Your nut holds a ball screw in its bearings. It presses on a 9.5 mm steel sleeve, whose rear face is zero here.

The screw's thread is M6 x 0.75 and runs from 1 mm ahead of zero to 5.5 mm behind it. A coupling hub begins at 6 mm. The nut sits down a threaded hole with 18.9 mm clear inside, and must be tightened from the rear with an ordinary tool while the screw is held. It turns with the screw at up to 3,000 rpm.

When the actuator pulls at stall, 424 N act on it. The screw turns both ways, and the nut must not work loose. 1,500 pieces a year.

A hexagon suits an ordinary socket. At 12 mm across flats its corners measure 13.9 mm, which leaves 2.5 mm all round for the socket's wall in the 18.9 mm hole.

The nut is made from free-cutting hexagon bar and blackened. Bearing face and thread are cut in one chucking, so the face stands square to the thread and doesn't bend the slender journal.

Its length of 5 mm stays within the screw's thread and leaves 1 mm to the coupling. That is more than six turns of thread. The screw's core is the weaker part: 424 N on 20 mm² is 21 MPa, before preload.

There is no room for a second nut, so thread locker secures it. Both faces have their corners turned off at 30°.

The part in build123d (millimetres):

```python
"""Locknut. M6 x 0.75, set with thread locker"""

from math import radians, tan
from build123d import *

HEX_FACE, HEX_CHAMFER = 0.95, 30  # a nut's face as a share of its flats, and the cone behind it
BEARING_BORE = 6
LOCKNUT_AF = 12
LOCKNUT_L = 5
BASED = (Align.CENTER, Align.CENTER, Align.MIN)


def across(y):
    """The plane across the centreline at y: x to the right, z up, its normal forward."""
    return Plane.XZ.offset(-y)


def shaft(d, y0, y1, x=0, z=0, mode=Mode.ADD):
    with Locations(across(y1) * Pos(x, z)):
        Cylinder(d / 2, y1 - y0, align=BASED, mode=mode)


def bore(d, y0, y1, x=0, z=0):
    shaft(d, y0, y1, x, z, Mode.SUBTRACT)


def half_section(*points):
    """A section to revolve about y, through these (diameter, y)."""
    with BuildSketch(mode=Mode.PRIVATE) as section:
        Polygon(*[(d / 2, y) for d, y in points], align=None)
    return section.sketch


def hexagon(af, y0, y1, turn=0):
    """A hexagon along y with its corners turned off at both ends."""
    face, past = HEX_FACE * af, 1.2 * af
    drop = (past - face) / 2 * tan(radians(HEX_CHAMFER))
    with BuildPart(mode=Mode.PRIVATE) as bar:
        with BuildSketch(across(y1)):
            RegularPolygon(af / 2, 6, major_radius=False, rotation=turn)
        extrude(amount=y1 - y0)
        revolve(half_section((0, y0), (face, y0), (past, y0 + drop), (past, y1 - drop), (face, y1), (0, y1)), Axis.Y, mode=Mode.INTERSECT)
    return bar.part


with BuildPart() as nut:
    add(hexagon(LOCKNUT_AF, 0, LOCKNUT_L, 30))
    bore(BEARING_BORE, 0, LOCKNUT_L)

result = nut.part
```
